Two rigid lines join a lock valve to the hydraulic cylinder above it, and cross on the way. Design one line to serve for both; 60 a year.

Datum is the tube's end in the upper union, which looks straight down. The lower union looks straight up; the tube ends in it 220 mm below the datum and 79.4 mm to the side. Both unions have cutting rings for 12 mm tube and swallow 14 mm of it. The crossing line runs in a parallel plane 18 mm away. Valve and cylinder sit on the same plate, so the ends don't move against each other. Flow is 3.6 l/min at up to 16 MPa. The tube has to go in with the valve and cylinder still loose.

The line must stay in one plane: at 18 mm between centres, two 12 mm tubes pass with only 6 mm between them. A flat S does this, and turned half round the same pipe serves the other side.

It drops 70 mm, bends by 45°, runs 75 mm on the slant, bends back and ends with 33 mm of straight. Two right angles at the same radius would step at least 90 mm to the side, more than the 79.4 mm there are. The radius is 45 mm, nearly four diameters, so the tube stays round. The short lower leg still shows 19 mm of straight tube above the union for the cutting ring.

With a 1.5 mm wall the tube sees 16 × 12/(2 × 1.5) = 64 MPa. Oil in the 9 mm bore moves at about 0.9 m/s. Stainless 304 tube bends cold and needs no coating.

CAD program (FreeCAD, mm):

```python
"""Shift pipe. It hangs from the origin and steps toward +x."""

import math
import FreeCAD as App
import Part
from FreeCAD import Vector

PIPE_D = 12
PIPE_WALL = 1.5
PIPE_BEND = 45
PIPE_ANGLE = 45
PIPE_SLANT = 75
PIPE_OFFSET = 2 * PIPE_BEND * (1 - math.cos(math.radians(PIPE_ANGLE))) + PIPE_SLANT * math.sin(math.radians(PIPE_ANGLE))
PIPE_DROP = 2 * PIPE_BEND * math.sin(math.radians(PIPE_ANGLE)) + PIPE_SLANT * math.cos(math.radians(PIPE_ANGLE))
PIPE_TOP, PIPE_FOOT, PIPE_LEG = 346, 126, 70


def along_bend(angle):
    """Step from the vertical end of a bend to the point at angle."""
    a = math.radians(angle)
    return Vector(PIPE_BEND * (1 - math.cos(a)), 0, -PIPE_BEND * math.sin(a))


start = Vector(0, 0, 0)
upper = Vector(0, 0, -PIPE_LEG)
lower = Vector(PIPE_OFFSET, 0, -PIPE_LEG - PIPE_DROP)
end = Vector(PIPE_OFFSET, 0, PIPE_FOOT - PIPE_TOP)
half, full = along_bend(PIPE_ANGLE / 2), along_bend(PIPE_ANGLE)

path = Part.Wire([
    Part.LineSegment(start, upper).toShape(),
    Part.Arc(upper, upper + half, upper + full).toShape(),
    Part.LineSegment(upper + full, lower - full).toShape(),
    Part.Arc(lower - full, lower - half, lower).toShape(),
    Part.LineSegment(lower, end).toShape(),
])


def rod(radius):
    """Solid round bar along the path."""
    profile = Part.Wire([Part.makeCircle(radius, start, Vector(0, 0, 1))])
    return path.makePipeShell([profile], True, False)


result = rod(PIPE_D / 2).cut(rod(PIPE_D / 2 - PIPE_WALL))
Part.show(result)
```
